We need the fixed ring round the height dial on top of a robotic mower. It shows the four cutting heights and keeps the dial from being pulled off.

Heights are from the cover's flat seat, radii from the dial's axis, and angles anticlockwise from the mower's tail, seen from above. The dial has a body of 64 mm diameter and a flange of 71 mm, which lies between 0.1 and 1.6 mm above the seat and must turn freely through 270°, with a height every 90°. Its pointer stands at 0° for the highest cut and turns clockwise to lower it. The seat is flat to a radius of 53 mm. The cover has three wells at 43 mm radius, at 60, 180 and 300°, each 6.6 mm across at the bottom, with a floor 10.5 mm below the seat and a hole for a 2.9 mm screw from inside.

Someone will lift the mower by its dial: 77 N upwards. It sits in sun and rain for years. 30,000 a year.

Sun and a visible face point to ASA, injection moulded with a level parting at the foot, where no line shows. The ring is 102 mm across and 3.5 mm high. Its bore of 65 mm clears the dial's body by 0.5 mm, and a recess beneath passes over the flange with 0.3 mm of air.

That leaves a lip 1.6 mm thick over the flange. Spread round it, 77 N gives a shear of 77/(2π x 36 x 1.6) = 0.2 MPa, so an even pull is harmless. A one-sided pull is too much for the ring as drawn: all 77 N midway between two screws, 74 mm apart, bends it with 77 x 74/8 = 712 N mm if the screws hold it stiffly, and with twice that if they don't. At 0° a tick lies just there and leaves 1.5 mm of thickness over 8 of the ring's 18.5 mm. With the thin lip and the sloping top, that section has a second moment of 18 mm⁴ and its upper face 1.5 mm from the neutral axis, so a modulus of 18/1.5 = 12 mm³. That is 59 to 119 MPa, and ASA yields at about 45. The ring must become 2 mm thicker on top, ticks and arcs rising with it: 104/2.5 = 42 mm³ brings the stress down to 17 to 34 MPa. A ring milled so from ASA must take 77 N at 0° without staying bent before the mould is cut. Three bosses reach down into the wells and take the screws from inside, so none is seen from above. Each holds about 26 N in an even pull; a one-sided one tips the ring on its far edge and puts about 46 N on each of the two nearest.

Four sunk ticks, 8 x 1.4 mm, mark the heights. Between them, raised arcs narrow from one end of the scale to the other, so the direction of a lower cut can be seen and felt without reading.

CAD program (FreeCAD, mm):

```python
"""Dial bezel. z is the dial's axis, counted from the ground: the cover's flat seat lies at z = 207.5. +x points to the mower's tail."""

import math
import FreeCAD as App
import Part
from FreeCAD import Vector

DRAFT = 1
SMALL_PILOT = 2.3
SMALL_BOSS = 6
SMALL_DEPTH = 9
INSERT_FLOOR = 207.5
BEZEL_R = 51
BEZEL_TOP = 211
KNOB_R = 32
DIAL_TURN = 270
HEIGHTS = 4
RAMP_R, RAMP_W, RAMP_GAP = 47, (8, 1), 15  # the scale's arcs, which narrow with the cut
BEZEL_SCREW_R, SEAT_Z = 43, 197


def tan(degrees):
    return math.tan(math.radians(degrees))


def polar(r, degrees):
    return r * math.cos(math.radians(degrees)), r * math.sin(math.radians(degrees))


def peg(x, y, z0, z1, d, draft=DRAFT):
    """A round that is d across at z1 and widens toward z0."""
    height = abs(z1 - z0)
    return Part.makeCone(d / 2 + height * tan(draft), d / 2, height, Vector(x, y, z0), Vector(0, 0, 1 if z1 > z0 else -1))


def turned(*profile, angle=360):
    """A profile of (radius, z) revolved about z."""
    points = [Vector(r, 0, z) for r, z in profile]
    face = Part.Face(Part.makePolygon(points + points[:1]))
    return face.revolve(Vector(0, 0, 0), Vector(0, 0, 1), angle)


def pilot(x, y, z, end, d):
    """The cored hole for a tapping screw that enters at z."""
    return peg(x, y, end, z - (1 if end > z else -1), d + 0.1, -0.55)


BEZEL_SCREWS = [polar(BEZEL_SCREW_R, a) for a in (60, 180, 300)]


def ramp(k):
    """The raised arc between two heights."""
    step = DIAL_TURN / (HEIGHTS - 1)
    angles = [-(k * step + a) for a in (RAMP_GAP, step / 2, step - RAMP_GAP)]
    z = BEZEL_TOP - 1
    outer = [Vector(*polar(RAMP_R, a), z) for a in angles]
    inner = [Vector(*polar(RAMP_R - RAMP_W[0] - (RAMP_W[0] - RAMP_W[1]) * a / DIAL_TURN, a), z) for a in angles]
    wire = Part.Wire([
        Part.Arc(*outer).toShape(),
        Part.makeLine(outer[2], inner[2]),
        Part.Arc(*reversed(inner)).toShape(),
        Part.makeLine(inner[0], outer[0]),
    ])
    return Part.Face(wire).extrude(Vector(0, 0, 1.25))


top, over_flange, under = BEZEL_TOP, INSERT_FLOOR + 1.9, INSERT_FLOOR + 1
bezel = turned((KNOB_R + 0.5, over_flange), (KNOB_R + 4, over_flange), (KNOB_R + 4.5, under), (BEZEL_R - 2.2, under), (BEZEL_R - 2, INSERT_FLOOR), (BEZEL_R, INSERT_FLOOR), (BEZEL_R - 0.1, top - 1.4),
               (BEZEL_R - 1, top - 0.7), (KNOB_R + 6, top), (KNOB_R + 0.5, top))
ramps = [ramp(k) for k in range(HEIGHTS - 1)]
bosses = [peg(x, y, under + 0.5, SEAT_Z, SMALL_BOSS) for x, y in BEZEL_SCREWS]
bezel = bezel.multiFuse(ramps + bosses).removeSplitter()

pilots = [pilot(x, y, SEAT_Z, SEAT_Z + SMALL_DEPTH + 1, SMALL_PILOT) for x, y in BEZEL_SCREWS]
# a tick for each cutting height
tick = Part.makeBox(8, 1.4, 2, Vector(KNOB_R + 11 - 8 / 2, -1.4 / 2, top - 1))
ticks = [tick.rotated(Vector(0, 0, 0), Vector(0, 0, 1), k * 360 / HEIGHTS) for k in range(HEIGHTS)]
bezel = bezel.cut(pilots + ticks)

result = bezel.removeSplitter()
Part.show(result)
```
